Over the rear outlet of a mower deck, the edge of the 3 mm roof needs a lintel from which a rubber flap hangs against flying stones. Taking the inner face of the outlet's right wall as datum, the left chamber wall is met 345 mm along, and the flap, 4 mm thick with a 3 mm clamp strip behind it, has screw holes for M6 at 60.5, 195.5 and 330.5 mm, 10 mm below the roof. Clippings swing the flap all day and must pass beneath the lintel, in an opening 80 mm high from roof to skirt edge; the flap will be replaced in the field from the rear, with no access for a nut inside, and 200 decks are built a year.

With no access inside, the screws need threads in the lintel itself. A 6.35 mm thick bar gives M6 a little over one diameter of thread, where the 3 mm roof sheet would give half.

Round-edged flat bar in S235 is stocked at 20 × 6 mm, not at the 6.35 mm drawn. The 6 mm bar is the one to order: it still gives M6 one full diameter of thread, and only has to be sawn to 345 mm, drilled and tapped. It is welded on edge under the roof, flush with its rear edge, and stiffens that edge too.

A height of 20 mm puts the screws on the bar's middle line, 10 mm below the roof, and leaves 60 of the 80 mm free for clippings. The last hole is 14 mm from the bar's left end. The threads are masked when the deck is painted.

The model, in OpenSCAD:

```openscad
// Deck rib.
//
// x runs from right to left with 0 at the mower's middle, so the datum, the right wall's inner face, is at x = -206.5.
// y points up, with the roof's underside at y = 68; z points forward from the bar's rear face.

$fn = 96;
eps = 0.01;

LEFT = 1;
T_SHEET = 3.04;
T_LINK = 6.35;
T_IDLER = 9.53;
ROTORS = [[-197, -132], [191, -1]];  // right, left; the swaths overlap by 14 and together are 790 wide
SKIRT_R = 206;
ROOF = 68;
DECK_BACK = 207.6;
RIB_HEIGHT = 20;
FLAP_X = -11;
FLAP_SCREWS = 3;
FLAP_PITCH = 135;
END_PLAY = 0.6;
SHOE_FLANGE = [36, 5];
SHOE_LENGTH = SHOE_FLANGE[1] + T_IDLER + END_PLAY;
BRACKET_X = 198;
GUIDE_SHIM = 2;
GUIDE_WASHER = [11, 34, 3];
GUIDE_FACE = BRACKET_X + GUIDE_SHIM + GUIDE_WASHER[2];
TOWER_X = GUIDE_FACE + (SHOE_LENGTH - SHOE_FLANGE[1] - T_LINK) / 2;
BAR_EDGE = 1;
RIB_BAR = [RIB_HEIGHT, T_LINK];
OUTLET_X = TOWER_X + (T_LINK - T_SHEET) / 2;
RIB_X = [
    -OUTLET_X,
    ROTORS[LEFT][0] - sqrt(pow(SKIRT_R + T_SHEET, 2) - pow(DECK_BACK - T_LINK - ROTORS[LEFT][1], 2))
];
FLAP_Z = ROOF - RIB_HEIGHT / 2;
FLAP_SCREW_X = [for (k = [0 : FLAP_SCREWS - 1]) FLAP_X + (k - (FLAP_SCREWS - 1) / 2) * FLAP_PITCH];

module rib() {
    difference() {
        translate([RIB_X[0], ROOF - RIB_HEIGHT, 0])
            rotate([90, 0, 90])
                linear_extrude(height = RIB_X[1] - RIB_X[0])
                    offset(r = BAR_EDGE)
                        offset(delta = -BAR_EDGE)
                            square(RIB_BAR);
        for (x = FLAP_SCREW_X)
            translate([x, FLAP_Z, -eps])
                cylinder(r = 3, h = T_LINK + 2 * eps);
    }
}

rib();
```
